Hollow motor shaft of a robot joint, 150 a year. All positions in mm from the rear face of the rear bearing, forward positive.

- Bearings 17 x 26 x 5 at 0 to 5 and 31 to 36.
- Magnet rotor, bore 24, bonded on from the front: 10 to 30.
- Seal lips run on 17 mm between 37 and 40, and on 15 mm near 55.
- Wave generator of the gear, bore 16, pressed on: 40.5 to 47.5.
- Brake hub and encoder ring, bore 16, pressed on from the rear: 0 to −11.4.
- A 12 mm tube turns slowly inside, along the whole length.
- Other turning pieces begin at −12 and at 56.5.
- Torque 1.5 N m at most; 2,500 rpm.
- Gear grease in front, none allowed at the motor.

Everything on this shaft is round and shares one axis, so it is turned from 42CrMo4, and the bearing journals, press seats and seal lands are then ground.

The bore is 13 mm, half a millimetre clear of the inner tube all round. The shaft is 67.5 mm long and stays half a millimetre from the turning pieces at either end.

Diameters fall from the middle toward both ends, so the pieces slide over smaller steps to their own seats. The seal land in front of the front bearing, from 36 to 40.5, is 16.95 mm for that reason. At the journal's 17.01 mm the bearing's 17 mm ring would be pressed across it and could score it, and grease would then get past the lip. At 16.95 mm the ring passes with 0.05 mm of play, and the 17 mm seal still fits. The rotor's seat is 23.96 mm, which leaves room for adhesive, and a 26 mm collar behind it sets the rotor's place. Shoulders of 19.5 mm stop the bearings' inner rings. The press seats are 16.03 mm.

The wall is thin, 1.5 mm under the wave generator, but the stress there is small: 16 × 1,500 × 16 / (π × (16⁴ − 13⁴)) = 3.3 MPa. At the nose only a seal runs, so 1 mm of wall is enough.

The model, in build123d:

```python
"""Large rotor shaft. z points forward; z = 0 is the seam between the joint's two links, 57 mm forward of the rear bearing's rear face."""

import math
from typing import NamedTuple
from build123d import *

BOND = 0.04
TIGHT = 0.03


class Size(NamedTuple):
    name: str
    face: float  # from the seam to the frame's face, on either side
    d: float  # reducer, housing flange and torque flange
    pilot: float
    circle: float  # screw circle in the frames
    m: float
    screws: int
    seat_screw: float  # length of those through reducer and housing
    rim_screw: float  # length of those through the torque flange's rim
    hub_circle: float
    hub_m: float
    hub_count: int
    hub_screw: float
    flange: float  # thickness of the housing's flange
    web: float  # thickness of the torque flange
    slot: float  # radius of the slots between its spokes
    gear: float  # pitch diameter of the strain wave gear
    stator: float  # its outside diameter
    bore: float  # and its bore
    stack: float
    brake: float  # length of the brake
    mount_screw: float
    collar: float  # depth of the frame's collar
    hold_screw: float  # length of the two that keep reducer and housing together out of the frame
    longer: float = 0  # how far a long cup moves motor and output away from the seam

    @property
    def kin(self):  # the size whose bearing plate, brake and torque flange it has
        return LARGE if self.longer else self

    @property
    def gear_flange(self):  # where the seat screws bear
        return GEAR_FLANGE + self.longer

    @property
    def gear_back(self):  # where the cup meets the output
        return GEAR_BACK + self.longer

    @property
    def hold_seat(self):  # where the holding screws bear
        return self.hold_screw - self.face + 0.5

    @property
    def front(self):  # front of the housing
        return self.flange - self.face

    @property
    def output(self):  # output face of the reducer
        return self.face - self.web

    @property
    def stack_top(self):
        return self.front - 10

    @property
    def floor(self):  # inside of the housing's rear wall
        return self.stack_top - self.stack - 5

    @property
    def back(self):  # back of the housing
        return self.floor - REAR_WALL

    @property
    def mount(self):  # where the board mount stands on the brake
        return self.back - self.brake

    @property
    def board(self):  # underside of the drive board
        return self.mount - MOUNT_HEIGHT


LARGE = Size("Large", 21, 85, 70, 77, 4, 8, 30, 16, 34, 6, 8, 16, 4, 8, 28, 63, 60, 42, 20, 12, 20, 15, 20)
BEARING_WIDTH = 5
NOSE_SEAL = (15, 21)
SHAFT_BORE, SHAFT_END, SHAFT_SHOULDER, ROTOR_SEAT, JOURNAL, SHAFT_NOSE = 13, 16, 19.5, 24, 17.01, -1
SEAL_LAND = 16.95  # for the 17 mm seal; the front bearing passes it freely
GEAR_FLANGE = 1
GEAR_BACK = -0.5
GENERATOR = (0.5, 7.5)
PLATE_SEAT = 4
REAR_WALL = 4
MOUNT_HEIGHT = 11


def chamfered(points):
    """An outline's points; a third number breaks that corner."""
    out = []
    for before, (*at, last), after in zip(points[-1:] + points[:-1], [(*p, 0)[:3] for p in points], points[1:] + points[:1]):
        out += [tuple(a + (b - a) * last / math.dist(at, to[:2]) for a, b in zip(at, to)) for to in ((before, after) if last else (after,))]
    return out


def half_section(points, plane=Plane.XY):
    """A sketch of (r, z) points, to be revolved about the plane's z."""
    return Face(Wire.make_polygon([plane.from_local_coords((r, 0, z)) for r, z in chamfered(list(points))]))


def turned(points, plane=Plane.XY, mode=Mode.ADD):
    return revolve(half_section(points, plane), Axis(plane.origin, plane.z_dir), mode=mode)


def revolved(*sections):
    """A piece that is only turned."""
    with BuildPart() as piece:
        for points in sections:
            turned(points)
    return piece.part


def shaft_section(s, stock=0):
    """stock: what the lathe leaves on the press seats, the journals and the seals' lands for the grinder."""
    end, journal, land, seat, shoulder = (SHAFT_END + TIGHT) / 2 + stock, JOURNAL / 2 + stock, NOSE_SEAL[0] / 2 + stock, (ROTOR_SEAT - BOND) / 2, SHAFT_SHOULDER / 2
    tail, stack_end, rear, front, (stop, nose) = s.mount - 0.5, s.stack_top - s.stack, s.floor - BEARING_WIDTH, s.front - PLATE_SEAT - BEARING_WIDTH, (s.front + z for z in GENERATOR)
    tip = SHAFT_NOSE + s.longer
    lip, step = SEAL_LAND / 2 + stock, front + BEARING_WIDTH  # the land begins at the front bearing's front face
    return [(SHAFT_BORE / 2, tail), (end, tail, 0.3), (end, rear), (journal, rear + 0.5), (journal, s.floor), (shoulder, s.floor), (shoulder, stack_end - 1.5),
            (seat + 1, stack_end - 1.5), (seat + 1, stack_end), (seat, stack_end), (seat, s.stack_top, 0.5), (shoulder, s.stack_top), (shoulder, front),
            (journal, front), (journal, step - 0.5), (lip, step), (lip, stop - 0.6), (lip - 0.2, stop), (end, stop), (end, nose - 0.5), (land, nose), (land, tip - 0.6), (land - 0.3, tip), (SHAFT_BORE / 2, tip)]


s = LARGE

result = revolved(shaft_section(s))
```
